A brush rotor hangs under a hydraulic motor. The spindle takes the rotor's side loads into its own bearings, so that the motor's shaft only turns it. Heights are from the underside of the motor's plate.

- Motor shaft: 25 mm, ending at -41.3 mm, with an 8 mm wide key that stands 15.5 mm from the axis. It enters from above, out of the motor's pilot, which ends at 4.7 mm.
- Two taper roller bearings, 40 mm bore, with a spacer between, fill -4 to -42 mm. A 1 mm shim and a circlip lie on top of them.
- Shaft seal for 48 mm, between -45 and -53 mm, where the fixed housing ends.
- Rotor: a plate with a 42 mm centre hole and five M10 bolts on 66 mm, seated at -71 mm.
- A bought 35 × 8 mm cap closes the lower end against water.
- Peak torque 350 Nm; side force 0.62 kN at -476 mm.
- 120 a year.

The key sets the material. 350 Nm at 12.5 mm radius is 28 kN, on about 3 × 24 mm of key flank: 390 MPa. Plain structural steel would yield, so I turn the spindle from tempered 42CrMo4.

The bearings sit on a 40.01 mm seat, against a shoulder at -42 mm and under a circlip groove near the top. Bending at the lower bearing is 0.62 kN × 434 mm = 0.27 kNm, about 50 MPa before the keyway is taken off. The keyway's corners leave 3.7 mm of wall under the seat. The weakest ring lies just below: 3.2 mm of steel between the shoulder's corner and the end of the 35 mm bore. Reckoned as a thin tube, it bears about 76 MPa of bending and 50 MPa of shear from the 350 Nm, together 115 MPa. Even three times that, for the sharp corners, stays below the steel's yield of 650 MPa. Fatigue is the closer limit, as the bending reverses with every turn: three times 76 MPa is 230 MPa, and the steel endures about 300 MPa, which is half its tensile strength of 900 MPa, less a third for size and turned surface.

Below lies the 48 mm seal track, hardened and ground. Then comes an 86 × 12 mm flange with five tapped M10 holes, 6 mm clear of the housing, and a 41.7 mm pilot for the rotor.

The 25 mm bore ends at -44 mm and opens to 35 mm. That lets the broach run through and takes the cap, which shuts off the keyway's path to the bearings.

The part in FreeCAD (millimetres):

```python
"""Spindle."""

import math

import FreeCAD as App
import Part
from FreeCAD import Vector

LEAD_IN = 0.5
CIRCLIP = {20: (19, 1.2, 4, 2.6), 25: (23.9, 1.2, 4.4, 3), 30: (28.6, 1.5, 5, 3.5), 40: (37.5, 1.75, 6, 4.4)}  # DIN 471: groove, thickness, lug, back
SHIM_T = 1  # between upper bearing and circlip; picked from 0.2 to 2 to fill the gap
SHAFT_D, SHAFT_L, KEY = 25, 54, (8, 7, 32)  # DIN 6885 key
BEARING = (40, 62, 15)
BEARING_TOP = -4
SPACER_L = 8
BEARING_GRIP = 0.01
BEARING_BOTTOM = BEARING_TOP - 2 * BEARING[2] - SPACER_L
SEAL = (48, 62, 8)
SPINDLE_TOP, SPINDLE_NECK, HUB_D, HUB_T, HUB_Z, HUB_PILOT, HUB_PCD = 3, (52, -55), 86, 12, -71, (42, 6), 66
SPINDLE_GROOVE = (BEARING_TOP + SHIM_T, BEARING_TOP + SHIM_T + CIRCLIP[40][1] + 0.1)
END_CAP = (35, 8)
SPINDLE_RELIEF, KEYWAY_TO = (END_CAP[0], -44), 15.8
FINGERS = 5


def turned(*points):
    """Half the section of a round piece, as (diameter, z), to revolve about z."""
    corners = [Vector(d / 2, 0, z) for d, z in points]
    return Part.Face(Part.makePolygon(corners + corners[:1]))


seat, groove, (low, high) = BEARING[0] + BEARING_GRIP, CIRCLIP[40][0], SPINDLE_GROOVE
neck, pilot, end = SPINDLE_NECK, HUB_PILOT[0] - 0.3, HUB_Z - HUB_PILOT[1]
section = turned((SHAFT_D + 1, SPINDLE_TOP), (seat - 2, SPINDLE_TOP), (seat, SPINDLE_TOP - 1), (seat, high), (groove, high), (groove, low),
                 (seat, low), (seat, BEARING_BOTTOM), (SEAL[0] - 1.5, BEARING_BOTTOM), (SEAL[0], BEARING_BOTTOM - 2), (SEAL[0], neck[1]), (neck[0], neck[1]), (neck[0], HUB_Z + HUB_T),
                 (HUB_D, HUB_Z + HUB_T), (HUB_D, HUB_Z), (pilot, HUB_Z), (pilot, end + 1), (pilot - 2, end), (SPINDLE_RELIEF[0] + 2 * LEAD_IN, end),
                 (SPINDLE_RELIEF[0], end + LEAD_IN), SPINDLE_RELIEF, (SHAFT_D + 0.02, SPINDLE_RELIEF[1]), (SHAFT_D + 0.02, SPINDLE_TOP - 0.5))
spindle = section.revolve(Vector(0, 0, 0), Vector(0, 0, 1), 360)

keyway = Part.makeBox(KEYWAY_TO, KEY[0], 2 * SHAFT_L, Vector(0, -KEY[0] / 2, SPINDLE_RELIEF[1]))
spindle = spindle.cut(keyway)

for i in range(FINGERS):
    angle = 2 * math.pi * i / FINGERS
    place = Vector(HUB_PCD / 2 * math.cos(angle), HUB_PCD / 2 * math.sin(angle), HUB_Z)
    spindle = spindle.cut(Part.makeCylinder(5, HUB_T, place))  # M10

result = spindle
Part.show(result)
```
